The bridge anchors 13 nylon strings on a lute's 2 mm cedar soundboard and passes their vibration into it. Datum: the middle of the bridge's front edge, on the board.

Strings leave the front edge toward the neck. There are seven courses 12.7 mm apart, from 38.1 mm on the bass side to 38.1 mm on the treble side. The first six are pairs, with the second string 3.2 mm further toward the treble. String thickness is 0.45 to 1.0 mm. To give the right playing height, the strings' upper sides leave 8.25 mm above the board at the outer bass string, falling in a straight line to 6.45 mm at the top string.

Two 1.2 mm steel pins stand 4 mm out of the board, 45 mm either side of centre and 8 mm behind the front edge. Each string pulls up to 40 N, 520 N in all. Players change strings without tools. 200 a year.

Each string goes through a hole, comes back over the top and tucks under its own loop, so its pull tightens the knot and no tool or hardware is needed. The holes are 1.5 mm, which passes the thickest string. A loaded string rises to the top of its hole, so the centres lie 0.75 mm below the given line: 7.5 mm high in the bass, 5.7 in the treble.

The body is maple, stained dark, 127 x 16 x 9.5 mm. That leaves 1.25 mm of wood above the highest hole. The foot gives 2,032 mm² of glue, so 520 N is 0.26 MPa in shear. At 16 mm the holes are under 11 diameters deep and can be drilled from one side. Beyond the strings, the ends slope over 22 mm to 2.5 mm high, which saves weight.

Two 1 mm pilot holes underneath, 4 mm deep, grip the pins and locate the bridge while the glue sets.

The part in CadQuery (millimetres):

```python
"""Bridge. Its origin is the middle of the front edge of its foot."""

import cadquery as cq

BRIDGE_Y = 83
COURSES = 7
BRIDGE_PITCH = 12.7
BRIDGE_PAIR = 3.2
GAUGES = [1, 1, 0.9, 0.9, 0.8, 0.8, 0.7, 0.7, 0.7, 0.7, 0.6, 0.6, 0.45]  # bass to treble
BOARD_T = 2
BRIDGE_L, BRIDGE_W, BRIDGE_H, BRIDGE_SLOPE, BRIDGE_TIP = 127, 16, 9.5, 22, 2.5
TIE_D, TIE_BASS, TIE_TREBLE = 1.5, 7.5, 5.7  # the row of string holes falls toward the treble, so that the basses lie highest
PIN_PILOT = 1
PIN_L = 6
PIN_X = 45
PEGS = len(GAUGES)


def string_xs(pitch, pair):
    """Six pairs from the bass side, then the single top string."""
    edge = (COURSES - 1) * pitch / 2
    return [c * pitch + k * pair - edge for c in range(COURSES) for k in (0, 1)][:PEGS]


TIES = [(x, (TIE_BASS + TIE_TREBLE) / 2 + (TIE_TREBLE - TIE_BASS) * x / ((COURSES - 1) * BRIDGE_PITCH)) for x in string_xs(BRIDGE_PITCH, BRIDGE_PAIR)]
PIN_AT = [(side * PIN_X, BRIDGE_Y - BRIDGE_W / 2) for side in (-1, 1)]

end, crown = BRIDGE_L / 2, BRIDGE_L / 2 - BRIDGE_SLOPE
bridge = (
    cq.Workplane("XZ")
    .polyline([(-end, 0), (end, 0), (end, BRIDGE_TIP), (crown, BRIDGE_H), (-crown, BRIDGE_H), (-end, BRIDGE_TIP)])
    .close()
    .pushPoints(TIES)
    .circle(TIE_D / 2)
    .extrude(BRIDGE_W)
)
pilots = (
    cq.Workplane("XY")
    .pushPoints([(x, y - BRIDGE_Y) for x, y in PIN_AT])
    .circle(PIN_PILOT / 2)
    .extrude(PIN_L - BOARD_T)
)

result = bridge.cut(pilots)
```
